The cutter's plunger on a wood copy lathe needs a lower bearing for its 24.96 mm steel stem, and the same piece must carry the plunger's spring and be adjustable from below. It goes into an upright sleeve threaded M42 × 1.5, 30 mm deep; from the sleeve's foot, the spring, 30 mm inside and 37 mm outside, sits 22 mm up, one bracket surrounds the sleeve from 2 mm up, and another on the plunger rises to 20.6 mm below. The spring presses with up to 330 N, a cut pushes the stem sideways with 133 N, and after each full 50 mm stroke a 29 mm shoulder on the plunger comes to rest on the spring's seat; 300 a year are wanted, for dusty air and occasional oil.

Cast iron suits a slow steel stem that is seldom oiled, because its graphite helps the sliding. The piece is turned from continuously cast bar, so no pattern is needed. Thread and bore are cut in one chucking, which keeps the stem in line with the sleeve.

The 25 mm bore gives 0.04 mm of play and is 40 mm long: 133 N / (25 × 40 mm) = 0.13 MPa. The flat upper end carries the spring and also stops the plunger's shoulder.

Of the 24 mm of thread, 22 mm is engaged. A neck of 39.8 mm gives the threading tool its run-out. The head is 52 mm across and 13 mm high, with four 5 mm radial holes for a pin spanner, which reaches it from the side between the two brackets. It stays 5 mm short of the sleeve, so the spring can still be tightened, and 2.6 mm clear of the bracket below. Tightening also raises the plunger's stop: each millimetre takes one off the 50 mm stroke, and the whole 5 mm leaves 45 mm.

CAD program (OpenSCAD, mm):

```openscad
// Preload nut, head down. z = 0 is the head's lower face; the sleeve's foot lies at z = 18.

$fn = 96;

SPIGOT_D = 25;
PRELOAD_L = 40;
PRELOAD_HEAD = 13;
PRELOAD_NECK = 16;

lead = 1;
bore_lead = 0.5;

// Revolves corners (r, z) about z.
module turned(points) {
    rotate_extrude() polygon(points);
}

// Both ends are chamfered, and so is the bore.
module body() {
    r = SPIGOT_D / 2;
    turned([
        [52 / 2 - lead, 0],
        [52 / 2, lead],
        [52 / 2, PRELOAD_HEAD],
        [39.8 / 2, PRELOAD_HEAD],
        [39.8 / 2, PRELOAD_NECK],
        [42 / 2, PRELOAD_NECK],
        [42 / 2, PRELOAD_L - lead],
        [42 / 2 - lead, PRELOAD_L],
        [r + bore_lead, PRELOAD_L],
        [r, PRELOAD_L - bore_lead],
        [r, bore_lead],
        [r + bore_lead, 0]
    ]);
}

difference() {
    body();
    for (way = [0, 90, 180, 270])  // for a pin spanner
        rotate([0, 0, way])
            translate([20, 0, PRELOAD_HEAD / 2])
                rotate([0, 90, 0])
                    cylinder(d = 5, h = 7);
}
```
